Four a year are needed of a raised rim round a hatch in the deck of a small unmanned boat. Batteries and wiring are reached through it. All positions are from the hatch's centre.

- Deck: 4 mm ASA, with an opening of 160 x 210 mm that must stay clear.
- Cover: a flat plate of 200 x 250 mm with ten M4 screws, at x ±94 mm with y ±35 and ±105 mm, and at x 0 with y ±119 mm.
- Seal: a ring of sponge 3 mm thick, 160 x 210 mm inside and 175 x 225 mm outside. It seals when squeezed by a third.
- The screws are undone at every service, and no water may follow them into the hull.
- Spray and wash run over the deck; sun and salt.

The cover must land on something hard, or the seal's squeeze depends on whoever tightens the screws. So the rim has an outer land 12 mm wide for the cover, and inside it a rebate 2 mm deep. The 3 mm sponge lies in the rebate and ends at 2 mm, a third less.

I print it in ASA, lying on its glue face. It then bonds to the ASA deck and expands with it, and four a year need no mould. Thick walls run round the screw holes.

Threads cut in plastic would wear out, so each screw gets a heat-set insert. The usual M4 insert, 8 mm long, wants a hole of 5.6 mm, and so the holes have that. A 5 mm hole would be 0.6 mm too tight: the insert goes in askew and pushes plastic up onto the land. The holes are 9.6 mm deep in a rim 13 mm high. They are blind, with 3.4 mm left below, so water that gets past a screw stops there. They lie outside the seal, with 3.2 mm of wall on either side.

The model, in CadQuery:

```python
"""Hatch coaming."""

import cadquery as cq

SIDES = (-1, 1)
HATCH_W = 200
HATCH_L = 250
HATCH_R = 14
COAMING_W = 20
COAMING_H = 13
COAMING_LAND = 12
SEAL_GAP = 2
HATCH_SCREWS = [(s * (HATCH_W - COAMING_LAND) / 2, y) for s in SIDES for y in (-105, -35, 35, 105)] + [(0, s * (HATCH_L - COAMING_LAND) / 2) for s in SIDES]


def rounded_rect(width, length, radius):
    return cq.Sketch().rect(width, length).vertices().fillet(radius)


coaming = (
    cq.Workplane("XY")
    .placeSketch(rounded_rect(HATCH_W, HATCH_L, HATCH_R))
    .extrude(COAMING_H)
    .faces(">Z")
    .workplane()
    .placeSketch(rounded_rect(HATCH_W - 2 * COAMING_W, HATCH_L - 2 * COAMING_W, 6))
    .cutThruAll()
    # rebate of the seal
    .faces(">Z")
    .workplane(origin=(0, 0, COAMING_H))
    .placeSketch(rounded_rect(HATCH_W - 2 * COAMING_LAND, HATCH_L - 2 * COAMING_LAND, 8))
    .cutBlind(-SEAL_GAP)
    # M4 heat-set inserts, 8 long
    .faces(">Z")
    .workplane(origin=(0, 0, COAMING_H))
    .pushPoints(HATCH_SCREWS)
    .hole(2 * 2.8, 9.6)
)

result = coaming
```
